Eight of these a year carry the ends of the steering cylinders under a folding mobile platform. Each hangs from the underside of a 10 mm steel plate that has a 9 mm hole, countersunk from above for an M8 screw 20 mm long. The cylinder's eye has a 10 mm bore and is 16 mm wide with its shims; its middle must lie 26 mm below the plate, on the hole's axis. The eye swings about that axis, pushes or pulls sideways with up to 2.1 kN, and must come off downward for service in a dry, dusty place.

This is a short cantilever, so I want a thick base and a pin only as long as the eye needs. It is turned from C45 bar in one piece and zinc plated.

The base is 24 mm in diameter and 17.9 mm long, which puts the eye's middle at 26 mm. It tapers to a 14 mm shoulder that backs the shim. The pin is 9.95 mm in diameter, and a circlip groove 16.2 mm from the shoulder, 1.1 mm wide for a 1 mm circlip, leaves 0.3 mm of end play. With the circlip off, the eye slides down.

At the shoulder the pin sees 2.1 kN x 8.1 mm / 97 mm³ = 176 MPa, about half of C45's yield.

A blind M8 thread, 12 mm deep, takes the 10 mm of screw that passes the plate. The side load tips the base with 55 N m and pushes it along the plate with 2.1 kN. The contact face, 23 mm across round the 9 mm hole, starts to gape at preload x 3.3 mm, and friction holds about 0.15 x preload. At 10 kN that is only 33 N m and 1.5 kN: the base would gape and slip. So the screw must be of class 10.9 and tightened to 18 kN, about 32 N m at a thread and head friction of 0.12; that gives 59 N m and 2.7 kN.

The part in CadQuery (millimetres):

```python
"""Steering post, drawn upside down: the shoulder is z = 0, the base meets the plate at z = -17.9, and the pin points to +z, which is down in use."""

import math
import cadquery as cq

COARSE = {3: 0.5, 4: 0.7, 5: 0.8, 6: 1, 8: 1.25, 10: 1.5, 12: 1.75, 14: 2}
CORE = {3: 2.5, 4: 3.3, 5: 4.2, 6: 5, 8: 6.8, 10: 8.5, 12: 10.2, 14: 12, 9.73: 8.8, 19.05: 17.5}
DRILL_POINT = 118
RAIL_H = 80
DECK_TOP, DECK_T = 1060, 5
RAIL_TOP = DECK_TOP - DECK_T
RAIL_BOTTOM = RAIL_TOP - RAIL_H
STEERING_Z = 939
STEERING_PLATE_T = 10
POST_D = 24
LEAD_IN = 0.5
RAM_PIN = 10
PIN_PLAY = 0.05
CIRCLIPS = {10: (9.6, 1, 3.3, 1.8, 1.5, 2.4), 16: (15.2, 1, 3.7, 2.2, 1.7, 3.3), 20: (19, 1.2, 4, 2.6, 2, 3.6), 35: (33, 1.5, 5.6, 3.9, 2.5, 5)}  # DIN 471: groove, thickness, lug, back, plier holes, gap
EYE_W = 14
SHIM_T = 1


def spin(outline):
    """Revolves a closed outline of (radius, z) about z."""
    return cq.Workplane("XZ").polyline(outline).close().revolve(360, (0, 0, 0), (0, 1, 0))


def solid(outline):
    """Closes a turned contour on the axis."""
    return [(0, outline[0][1]), *outline, (0, outline[-1][1])]


def tapped_hole(d, z, depth):
    """A blind tapped hole up from z, with the drill's point."""
    core = CORE[d] / 2
    thread_end = z + depth
    core_end = thread_end + 3 * COARSE[d]
    tip = core_end + core / math.tan(math.radians(DRILL_POINT / 2))
    return spin([(0, z), (d / 2, z), (d / 2, thread_end), (core, thread_end), (core, core_end), (0, tip)])


PIN_FLOAT = 0.2


def pin_shank(d, grip):
    """From the shoulder at z = 0 past the circlip's groove to the lead-in."""
    groove, thick, *_ = CIRCLIPS[d]
    r, start = (d - PIN_PLAY) / 2, grip + PIN_FLOAT
    end = start + thick + 0.1
    return [(r, 0), (r, start), (groove / 2, start), (groove / 2, end), (r, end), (r, end + 1.6), (r - 0.8, end + 2.4)]


POST_GRIP = EYE_W + 2 * SHIM_T
POST_L = RAIL_BOTTOM - STEERING_PLATE_T - STEERING_Z - (POST_GRIP + PIN_FLOAT) / 2
POST_OUTLINE = [
    (POST_D / 2 - LEAD_IN, -POST_L),
    (POST_D / 2, -POST_L + LEAD_IN),
    (POST_D / 2, -5),
    (RAM_PIN / 2 + 2, 0),
    *pin_shank(RAM_PIN, POST_GRIP),
]

result = spin(solid(POST_OUTLINE)).cut(tapped_hole(8, -POST_L, 12))
```
